Where a motor's cable leaves its cover, this seal keeps out anything thicker than 1 mm and stops the jacket from rubbing on the steel below. Heights count from the flat under the cover: the cable is 7.5 mm across with its axis at 4.3 mm, and the cover's roof inside is at 8.7 mm, 13.9 mm wide, with sides that fall away at 39 degrees. Along the cable there is 2.5 mm at the roof, and more below, between the cover's front wall, which has an arch 7.8 mm wide, and the first clamp behind it. It is threaded on before the cable is soldered, then pressed down with the cover. The place is indoors and warm from the motor, with some oil mist; 20,000 pieces a year.

Since the cable's end is free when this goes on, the ring can be closed all round, with no slit to leak. The bore is 7.1 mm in the middle, a 0.2 mm squeeze on each side of the jacket, and opens to 7.5 mm at both faces so that it threads on easily.

The outline follows the cover's roof and sloping sides but is 0.15 mm larger, so closing the cover squeezes it tight. At 22 mm wide it covers the 7.8 mm arch with plenty to spare. A thickness of 2.3 mm leaves at least 0.2 mm of the space for the rubber to spread.

Below the cable only 0.75 mm of rubber remains, and 0.55 mm at the two faces, because the cable runs so low. That is enough to keep the jacket off the steel, but it is the place to watch for tearing during threading. NBR stands oil mist, and this flat shape is simple to compression mould, parted at half its thickness.

CAD program (CadQuery, mm):

```python
"""Grommet. Closed all round the jacket: it seals the hood, the cable's cover, and keeps the cable off the steel below. Its z runs along the cable, its y up from the flat under the hood."""

import math
import cadquery as cq

LEAD_IN = 0.4
HOOD_W, HOOD_TOP_W, HOOD_HIGH = 36, 15, 10.2
HOOD_SKIRT = 1.8
HOOD_DRAFT = 1.5
HOOD_WALL = 1.5
CABLE_D = 7.5
CABLE_UP = 4.3
GROMMET_T = 2.3
GROMMET_OVERSIZE, GROMMET_BITE = 0.15, 0.2  # into the hood and into the jacket
GROMMET_W = 22


def tan(degrees):
    return math.tan(math.radians(degrees))


def both_sides(half):
    """A point list on +x, and its mirror image."""
    return half + [(-x, y) for x, y in reversed(half) if abs(x) > 1e-6]


def revolved(profile):
    return cq.Workplane("XZ").polyline(profile).close().revolve(360, (0, 0), (0, 1))


def hood_section(wall=0.0):
    """Across the hood: a low skirt, sloping sides and a flat top; with wall, the room inside."""
    foot = HOOD_W / 2 - HOOD_SKIRT * tan(HOOD_DRAFT)
    slope = math.degrees(math.atan2(HOOD_HIGH - HOOD_SKIRT, foot - HOOD_TOP_W / 2))
    knee = wall * tan((90 - slope) / 2)
    return both_sides([(HOOD_W / 2 - wall, 0), (foot - wall + knee * tan(HOOD_DRAFT), HOOD_SKIRT - knee), (HOOD_TOP_W / 2 - wall * tan(slope / 2), HOOD_HIGH - wall)])


mouth, land = CABLE_D / 2, CABLE_D / 2 - GROMMET_BITE
bore = revolved([(0, 0), (mouth, 0), (land, LEAD_IN), (land, GROMMET_T - LEAD_IN), (mouth, GROMMET_T), (0, GROMMET_T)])
grommet = (
    cq.Workplane("XY")
    .polyline(hood_section(HOOD_WALL - GROMMET_OVERSIZE))
    .close()
    .extrude(GROMMET_T)
    .intersect(cq.Workplane("XY").rect(GROMMET_W, 2 * HOOD_HIGH).extrude(GROMMET_T))
    .cut(bore.translate((0, CABLE_UP, 0)))
)

result = grommet
```
